Inside the body of a six-rotor cleaning drone, the flight controller (54 x 54 x 17 mm, 85 g, held by foam tape) needs a level seat at the centre, above an opening through which leads rise. Four M3 standoffs carry the seat at x ±44.9, y ±46.2 mm from the centre, and six signal leads come up at (±42.6, ±14.2), (−9, 44) and (9, −44), each in a rubber grommet made for a 12 mm hole in 2 mm sheet, with a 16 mm flange. Other leads pass 96 mm fore and aft of the centre, the air is damp and the motors shake the frame; 150 are needed a year.

The load is tiny, so the job is to hold a flat face and ten well-placed holes. A laser-cut 6061 plate does that in one step, with no tooling, and anodising protects it from damp.

It is 2.28 mm thick, close to the 2 mm that the grommets are made for. The outline is 104 x 106 mm. That leaves about 7 mm from each screw's centre to the edge, and keeps the 16 mm grommet flanges wholly on the plate, with 1 mm to spare at the tightest place. The corners are rounded to 7 mm.

The screw holes are 3.4 mm and the lead holes 12 mm. The middle stays unbroken, so the tape gets the controller's whole 54 mm square. Between the controller and the side lead holes 9.6 mm remain for its plugs.

The part in build123d (millimetres):

```python
"""Controller deck."""

import math
from build123d import *

ARM_ANGLES = [30 + 60 * k for k in range(6)]  # rear right, right, front right, front left, left, rear left
PLATE = 2.28
CLEAR = {3: 3.4, 4: 4.5, 5: 5.1}  # screw holes
DECK_SCREW_R, DECK_SCREW_Y = (62, 90), 17.5
CONTROL_DECK = (104, 106)
SIGNAL_RISER, SIGNAL_SIDE = (44, 9), [-1, 1, 1, -1, 1, 1]
PLATE_GROMMET = (12, 8, 16, 2)


def turned(x, y, degrees):
    a = math.radians(degrees)
    return x * math.cos(a) - y * math.sin(a), x * math.sin(a) + y * math.cos(a)


FLANKS = [(ARM_ANGLES[k], s) for k, s in ((0, 1), (2, -1), (3, 1), (5, -1))]
INNER_POSTS, OUTER_POSTS = ([turned(r, s * DECK_SCREW_Y, a) for a, s in FLANKS] for r in DECK_SCREW_R)
RISERS = [turned(SIGNAL_RISER[0], s * SIGNAL_RISER[1], a) for a, s in zip(ARM_ANGLES, SIGNAL_SIDE)]

with BuildPart() as part:
    with BuildSketch():
        RectangleRounded(*CONTROL_DECK, 7)
        with Locations(INNER_POSTS):
            Circle(CLEAR[3] / 2, mode=Mode.SUBTRACT)
        with Locations(RISERS):
            Circle(PLATE_GROMMET[0] / 2, mode=Mode.SUBTRACT)
    extrude(amount=PLATE)

result = part.part
```
